A robot's wheel and its servo have different screw patterns. This part joins them, and the wheel must come off often without disturbing the servo's small screws.

Along the axle, from the plane where the rim seats (0), inward negative, mm:
- Servo horn: 22 in diameter, face at −6, four M2 threads 4 deep on a 16 circle. Its centre screw is sunk in a 6.4 recess and should stay reachable.
- Rim: hub 4 thick, four 3.4 holes on a 20 square, and a central hexagonal hole 12 across flats. M3 x 10 screws enter from outside.
- The rim surrounds this part with a bore of 47.4.
- Both joints must centre themselves.
- Loads: 1.39 N·m stall torque, 48 N on the wheel, 22 N sideways at the rim.

2,000 a year, indoor use.

Wheels will be removed many times, so the M3 threads should be in metal. Aluminium 6061 holds them, cuts quickly and stays light. With a 4 mm hub, each M3 x 10 screw has 6 mm of thread here. At stall each carries 1,390 / (4 x 14.1), about 25 N.

The body is a disc 35 mm in diameter and 7 mm thick, which leaves 1.9 mm of wall outside the M3 threads. A recess 22.2 mm wide and 1 mm deep centres it on the horn. On the other face a spigot, 11.8 mm by 1.5 mm, centres the rim in its hexagon.

In line, the two patterns would still leave 2.6 mm between M2 counterbores and M3 holes; I turn them 45 degrees apart, which makes it 6.6 mm. The M2 heads sit in 3 mm deep counterbores, below the rim's seat. A 6.5 mm bore leaves the horn's centre screw in reach.

The disc, recess and spigot are turned from bar; the holes are then drilled and tapped on a mill.

The part in FreeCAD (millimetres):

```python
"""Hub adapter. Goes from the horn's four M2 to the wheel's four M3; the rim sits on z = 0"""

import math
import FreeCAD as App
import Part
from FreeCAD import Vector

GRID = 10
HORN_D = 22
HORN_PCD = 16
HUB_HEX = 12
WHEEL_BOLT_R = GRID * math.sqrt(2)  # a 20 mm square
ADAPTER_D = 35
ADAPTER_T = 7
ADAPTER_BORE = 6.5
ADAPTER_RECESS = (HORN_D + 0.2, 1)
ADAPTER_SPIGOT = (HUB_HEX - 0.2, 1.5)
ADAPTER_HOLE = 2.2
ADAPTER_COUNTERBORE = (4.1, 3)
ADAPTER_CHAMFER = 0.3


def polar(radius, start=0):
    return [Vector(radius * math.cos(math.radians(start + 90 * k)), radius * math.sin(math.radians(start + 90 * k)), 0) for k in range(4)]


def through_hole(radius, position):
    return Part.makeCylinder(radius, ADAPTER_T + 2, position - Vector(0, 0, ADAPTER_T + 1))


WHEEL_BOLTS = polar(WHEEL_BOLT_R)
HORN_BOLTS = polar(HORN_PCD / 2, 45)

(recess_d, recess_h), (spigot_d, spigot_h), (sink_d, sink_h) = ADAPTER_RECESS, ADAPTER_SPIGOT, ADAPTER_COUNTERBORE

# Half section as (radius, z), from the bore outwards along the underside
c = ADAPTER_CHAMFER
section = [
    (ADAPTER_BORE / 2, -ADAPTER_T + recess_h),
    (recess_d / 2, -ADAPTER_T + recess_h),
    (recess_d / 2, -ADAPTER_T + c),
    (recess_d / 2 + c, -ADAPTER_T),
    (ADAPTER_D / 2 - c, -ADAPTER_T),
    (ADAPTER_D / 2, -ADAPTER_T + c),
    (ADAPTER_D / 2, -c),
    (ADAPTER_D / 2 - c, 0),
    (spigot_d / 2, 0),
    (spigot_d / 2, spigot_h - c),
    (spigot_d / 2 - c, spigot_h),
    (ADAPTER_BORE / 2, spigot_h),
]
points = [Vector(r, 0, z) for r, z in section]
profile = Part.Face(Part.makePolygon(points + points[:1]))
adapter = profile.revolve(Vector(0, 0, 0), Vector(0, 0, 1), 360)

holes = []
for p in HORN_BOLTS:
    holes.append(through_hole(ADAPTER_HOLE / 2, p))
    holes.append(Part.makeCylinder(sink_d / 2, sink_h + 1, p - Vector(0, 0, sink_h)))
for p in WHEEL_BOLTS:
    holes.append(through_hole(1.5, p))  # M3
for hole in holes:
    adapter = adapter.cut(hole)

result = adapter
Part.show(result)
```
